In the chuck of our marking axis, three bevel pinions drive the scroll. Each needs a pin that keeps it from moving outward yet lets it turn.

Heights count from the chuck's back face, which a plate covers. The pinion's axis lies at 20.5 mm, square to the pin. Its 24.95 mm journal has a groove 4.9 mm wide with a 19.6 mm root. The pin's hole comes up from the back in line with the groove, 12.5 mm beside the pinion's axis, and breaks into the pinion's 25 mm bore. It is 8.5 mm wide up to 3 mm, M6 up to 13 mm, then 5 mm wide up to 30 mm.

With 30 N m on the key, the teeth push the pinion outward with 30 N m / 8 mm x tan 20° x sin 14.9° = 350 N. Expect grease and fine dust. We need 1,200 a year.

A screw with a plain end does this job: the thread holds it in the body, and a 4.8 mm shank stands in the pinion's groove with 0.1 mm of play. The pin is 23 mm long and ends 3 mm past the height of the pinion's axis, where the groove's rim bears on it.

The thread stops 0.9 mm short of the pinion's bore, because at 6 mm across it would not fit the groove. From the last full thread to the load is 9.5 mm, so the pin sees 350 N x 9.5 mm in bending, about 310 N/mm². Drawn 11SMnPb30 yields at roughly 400 N/mm² and turns quickly. If the shank gives by 0.1 mm, it leans on the wall of its hole.

The head keeps the full 8 mm of the bar and is 2.5 mm high, so it lies 0.5 mm below the back face, clear of the plate. A relief under it lets it seat, and a 1 mm slot takes a screwdriver.

CAD program (FreeCAD, mm):

```python
"""Pinion pin."""

import FreeCAD as App
import Part
from FreeCAD import Vector

EDGE = 0.5  # the usual chamfer
PIN_M = 6
PIN_D = 4.8
PIN_L = 23
PIN_THREAD = 11
PIN_RELIEF = 1.5
PIN_HEAD = 8
PIN_HEAD_H = 2.5
PIN_SLOT = 1
PIN_SLOT_DEPTH = 1.2


def turned(profile):
    """A solid of revolution about z, from its (radius, z) corners."""
    points = [Vector(r, 0, z) for r, z in profile]
    face = Part.Face(Part.makePolygon(points + points[:1]))
    return face.revolve(Vector(0, 0, 0), Vector(0, 0, 1), 360)


def pin_profile():
    """From the slotted end."""
    relief_r = (PIN_D - 0.2) / 2
    return [(0, 0), (PIN_HEAD / 2, 0), (PIN_HEAD / 2, PIN_HEAD_H),
            (relief_r, PIN_HEAD_H), (relief_r, PIN_HEAD_H + PIN_RELIEF),
            (PIN_M / 2, PIN_HEAD_H + PIN_RELIEF), (PIN_M / 2, PIN_THREAD - EDGE),
            (PIN_D / 2, PIN_THREAD), (PIN_D / 2, PIN_L - EDGE), (PIN_D / 2 - EDGE, PIN_L)]


pin = turned([*pin_profile(), (0, PIN_L)])
slot = Part.makeBox(2 * PIN_HEAD, PIN_SLOT, PIN_SLOT_DEPTH, Vector(-PIN_HEAD, -PIN_SLOT / 2, 0))

result = pin.cut(slot)
Part.show(result)
```
